This panel closes the bottom of a dry storage cabinet, and a second one closes the top. Goods may stand on the lower one.

- The opening between the frame bars is 292 x 330 mm. Each bar has a groove 5 mm wide and 7 mm deep, all four centred on one plane.
- Corner blocks close the grooves in line with the edges of the opening, so nothing may reach into the corners.
- A U-shaped rubber seal, made for an edge 3 mm thick, covers the 6 mm that lies inside each groove.
- As a floor it carries 100 N spread over its area, plus gas pressure of up to 300 Pa.
- It need not be transparent.
- Mass: 1.6 kg at most, so that one person can still lift the cabinet.
- Indoors at 5 to 40 °C, wiped with mild detergent.
- Quantity: 4,000 a year.

The seal wants a 3 mm edge, but solid 3 mm steel would weigh 2.4 kg (0.104 m² x 3 mm x 7,850 kg/m³), above the 1.6 kg allowed. I use 1 mm DC01 and fold all four edges under into open hems 3 mm thick. The sheet then weighs about 0.9 kg and fits the seal.

1 mm is strong enough. The load and the gas together make 129 N, or 1,340 Pa over the opening. Taken as a plate resting on its edges, the sheet sees about 39 MPa (0.345 x 0.00134 MPa x 292² / 1²), well below DC01's yield of at least 140 MPa.

Overall it measures 304 x 342 mm, which puts 6 mm into each groove. The corners are notched by 7 x 7 mm and stay 1 mm clear of the corner blocks.

The blank is laser cut and folded, so 4,000 a year need no press tool. Powder coating protects the steel from damp and detergent.

The part in CadQuery (millimetres):

```python
"""Deck. Floor and roof: sheet whose hems fill a seal made for an edge 3 mm thick."""

import cadquery as cq

SIZE = 400
DEPTH = 362
FRAME = 35
OPENING, SPAN = SIZE - 2 * FRAME, DEPTH - 2 * FRAME
PANEL_T, LAP, NOTCH_GAP, SHEET_T, HEM = 3, 6, 1, 1, 5


def hem(length):
    """An edge folded under the sheet, seen from the fold's centre."""
    outer, inner = PANEL_T / 2, SHEET_T / 2
    return (
        cq.Workplane("XZ")
        .moveTo(-HEM, outer)
        .lineTo(0, outer)
        .threePointArc((outer, 0), (0, -outer))
        .lineTo(-HEM, -outer)
        .lineTo(-HEM, -inner)
        .lineTo(0, -inner)
        .threePointArc((inner, 0), (0, inner))
        .lineTo(-HEM, inner)
        .close()
        .extrude(length / 2, both=True)
    )


fold = LAP - PANEL_T / 2

# Laps into four grooves and is notched round the corner mouldings
sheet = cq.Workplane("XY").workplane(offset=SHEET_T / 2)
part = (
    sheet.rect(SPAN + 2 * fold, OPENING - 2 * NOTCH_GAP)
    .extrude(SHEET_T)
    .union(sheet.rect(SPAN - 2 * NOTCH_GAP, OPENING + 2 * fold).extrude(SHEET_T))
)

for across, along, start in ((SPAN, OPENING, 0), (OPENING, SPAN, 90)):
    edge = hem(along - 2 * NOTCH_GAP).translate((across / 2 + fold, 0, 0))
    for angle in (start, start + 180):
        part = part.union(edge.rotate((0, 0, 0), (0, 0, 1), angle))

result = part
```
